A drive rod, 15.75 mm across, slides 55 mm through the fixed piston of an SF6 breaker. The piece between them guides the rod and also looks after the piston's relief valve.

Heights count down from the underside of the piston's head. Above it, the head has a 19 mm bore, 16.5 mm long. The rod runs in a bought insulating sleeve, 16 × 18 × 12 mm. No current may pass into the rod, so it must touch nothing else.

The relief valve is a loose ring, 21.5 × 35 × 1 mm, that lies against the head over ports on a 14 mm radius. It must stay centred and lift exactly 2.5 mm. Its spring is 28.5 mm outside, of 2 mm wire, and gives 45 N at a length of 14 mm. Gas reaches 2.2 bar on the ring.

The rod thickens 17.8 mm below the head when the breaker is closed, so stay above that. Quantity: 3,000 a year.

All the duties here are round and share one axis, so a single turned part in brass C360 covers them.

Its upper end is 19.06 mm across and pressed into the 19 mm bore, with a short taper to start it. The push on it is small: at most 0.22 MPa × 600 mm² = 130 N from the valve ring.

Below the head, each step has its use:
- A 21 mm neck centres the ring. It is 3.5 mm long, which is the ring's 1 mm plus the lift of 2.5 mm.
- A 24 mm shoulder stops the ring and guides the spring, whose bore is 24.5 mm.
- A 30 mm rim at 15 mm carries the spring at its 14 mm length.

The bush ends at 16.5 mm, 1.3 mm clear of the thicker part of the rod.

The insulating sleeve is pressed into an 18 mm counterbore from below. Above it the bore is 16.8 mm, which leaves 0.5 mm round the rod and keeps metal off metal.

The model, in CadQuery:

```python
"""Rod bush."""

import cadquery as cq

PISTON_HEAD = 10
PISTON_BOSS = 6.5
FLAP_T = 1
RELIEF_LIFT = 2.5
RELIEF_FITTED = 14
BUSH_D, BUSH_PRESS, BUSH_NECK_D, BUSH_STOP_D, BUSH_RIM_D, BUSH_RIM = 19, 0.06, 21, 24, 30, 1.5
BUSH_BORE, BUSH_L, BUSH_END = 16.8, PISTON_HEAD + PISTON_BOSS, FLAP_T + RELIEF_FITTED + BUSH_RIM
LINER_D, LINER_L = 18, 12  # an insulating bearing keeps current out of the rod


def bush_outside():
    """Press seat, the relief plate's guide and lift stop, and the spring's seat."""
    seat, stop, rim = (BUSH_D + BUSH_PRESS) / 2, FLAP_T + RELIEF_LIFT, FLAP_T + RELIEF_FITTED
    return [(seat - 0.3, -BUSH_L), (seat, 1 - BUSH_L), (seat, 0), (BUSH_NECK_D / 2, 0), (BUSH_NECK_D / 2, stop),
            (BUSH_STOP_D / 2, stop), (BUSH_STOP_D / 2, rim), (BUSH_RIM_D / 2, rim), (BUSH_RIM_D / 2, BUSH_END)]


bush = (
    cq.Workplane("XZ")
    .polyline([*bush_outside(), (0, BUSH_END), (0, -BUSH_L)])
    .close()
    .revolve(360, (0, 0), (0, 1))
    .faces(">Z")
    .workplane(origin=(0, 0, BUSH_END))
    .cboreHole(BUSH_BORE, LINER_D, LINER_L)
)

result = bush
```
